- Closes the housing of a small gyro board on a camera mast, while its leads stay plugged in.
- Datum: the housing's centre. The rim is 46 × 52 mm outside, 12 mm deep, with M2 threads on a 38 × 44 mm grid.
- Four servo plugs, 7.9 × 2.5 mm and 14 mm long, stand out through the lid: one at (11, 7) and three in a row at (-11, -13), (0, -13) and (11, -13).
- Everything else on the board ends 0.9 mm below the rim.
- The board should be visible with the lid on.
- No load beyond handling; dry weather outdoors. Make two a year.

Nothing loads this lid, so 2 mm clear polycarbonate is enough, and the board shows through it. It follows the housing's 46 × 52 mm outline with 4 mm corners and has four 2.2 mm holes for the M2 screws.

The plugs decide the rest. Each gets 2 mm of room all round, which makes a window of 11.9 × 6.5 mm, so that a plug set slightly askew still goes in. The three in the row are only 11 mm apart. Separate windows would run into each other, so they share one of 33.9 × 6.5 mm. The single plug keeps its own, and the strip between the two windows stiffens the sheet. Window corners have a 2.2 mm radius, which a 4 mm cutter can follow.

The model, in CadQuery:

```python
"""Housing lid. The board's four plugs stand out through two windows."""

import cadquery as cq

THIN = 2
M2_HOLE = 2.2
HOUSING_W = 46
HOUSING_H = 52
HOUSING_SCREWS = (38, 44)
SERVO_PLUG = (7.9, 2.5, 14)
SOCKET_WALL = 1
STABILISER_SOCKETS = {"supply": (11, 7), "pitch servo": (-11, -13), "roll servo": (0, -13), "command": (11, -13)}


def rounded_plate(width, height, radius, center=(0, 0)):
    return cq.Workplane("XY").center(*center).rect(width, height).extrude(THIN).edges("|Z").fillet(radius)


width, height = (size + 4 * SOCKET_WALL for size in SERVO_PLUG[:2])

result = (
    rounded_plate(HOUSING_W, HOUSING_H, 4)
    .cut(rounded_plate(width, height, 2.2, STABILISER_SOCKETS["supply"]))
    .cut(rounded_plate(width + 2 * STABILISER_SOCKETS["command"][0], height, 2.2, STABILISER_SOCKETS["roll servo"]))
    .faces(">Z")
    .workplane(origin=(0, 0, 0))
    .rect(*HOUSING_SCREWS, forConstruction=True)
    .vertices()
    .hole(M2_HOLE)
)
```
